A thumb starts and stops a window robot through this piece, which passes the press to a small switch without being worked by a hand resting on the handle. Taking the tip of the switch's 3.5 mm plunger as zero, the plunger needs 3.5 N over 0.25 mm; a cover plate with a 3.9 mm hole on the same axis lies from -0.7 to 2.3 mm, and above it a mount has a 13.5 x 11.5 mm opening with its lower edge at 4.5 and its top at 7.3 mm. A light guide stands 7.2 mm behind the axis, splashes are usual, and 50,000 pieces are needed a year.

The button has to float between plate and mount, and only ever rest on the switch. It is moulded in ABS, which is tough and takes a good surface.

Its 13 x 11 mm head leaves 0.25 mm a side in the opening. The top lies 0.6 mm below the mount's, so a thumb laid across doesn't press it. A flange of 15.4 x 13.4 mm keeps it captive, with 0.3 mm of play upward; to the rear it ends 6.7 mm from the axis, clear of the light guide. The foot hangs 0.7 mm over the plate, well beyond the 0.25 mm travel.

A pin reaches down to the switch, a cross of 0.9 mm ribs, 2.4 mm across. It has 0.7 mm round it in the plate's hole, more than the head's side play, so it can't rub while the button is level. Pressed at an edge, the button tilts by up to 4°; the pin's tip can then stray by almost 0.6 mm, and still clears the hole. The head is hollow, with 1.3 mm walls and a 1.5 mm top. A solid round pin of 3.1 mm would be twice as thick as that top, and leave a sink mark in the face; with only 0.4 mm round it, it would also touch the hole when the button tilts. The ribs are 0.6 times as thick as the top, and even where they cross, they measure less than it: 1.3 mm from corner to corner.

The button doesn't keep water out: a splash runs through the gap round the head and down the plate's hole to the switch, which could then start or stop the robot by itself. The designer of the switch's board is therefore asked for a sealed switch (IP67) of the same height, force and travel, which the pin suits as it is, and for clear lacquer over the board and its soldered joints, but not on the plunger.

The model, in CadQuery:

```python
"""Button. The tip of the switch's plunger, the brief's zero, lies at z = 57.2; y points to the rear."""

import cadquery as cq

DRAFT = 0.6
TOP = 59.5
MOUNT_TOP = 64.5
BUTTON_W = 13
BUTTON_L = 11
BUTTON_TOP = MOUNT_TOP - 0.6
BUTTON_FOOT = TOP + 0.7
KEY_BOARD_Z = 51.4
KEY_BOARD_T = 0.8
KEY_BOARD_TOP = KEY_BOARD_Z + KEY_BOARD_T
SWITCH_H = 5


def flat(w, l, r):
    """A sketch of an oblong (width, length, corner radius)."""
    sketch = cq.Sketch().rect(w, l)
    return sketch.vertices().fillet(r).reset() if r else sketch


def prism(sketch, z0, z1, draft=DRAFT):
    """Extrudes a sketch from z0 to z1; it narrows on the way by the draft."""
    return cq.Workplane("XY", origin=(0, 0, z0)).placeSketch(sketch).extrude(z1 - z0, taper=draft)


button = (
    prism(flat(BUTTON_W, BUTTON_L, 2), BUTTON_FOOT + 1.2, BUTTON_TOP)
    .faces(">Z")
    .edges()
    .fillet(0.4)
    .union(prism(flat(BUTTON_W + 2.4, BUTTON_L + 2.4, 3), BUTTON_FOOT, BUTTON_FOOT + 1.2, 0))
    .cut(prism(flat(BUTTON_W - 2.6, BUTTON_L - 2.6, 0.8), BUTTON_FOOT, BUTTON_TOP - 1.5, 1))
)

# the pin: thin ribs leave no sink mark in the top
pin = prism(flat(2.4, 0.9, 0), BUTTON_TOP - 1.5, KEY_BOARD_TOP + SWITCH_H).union(
    prism(flat(0.9, 2.4, 0), BUTTON_TOP - 1.5, KEY_BOARD_TOP + SWITCH_H)
)

result = button.union(pin)
```
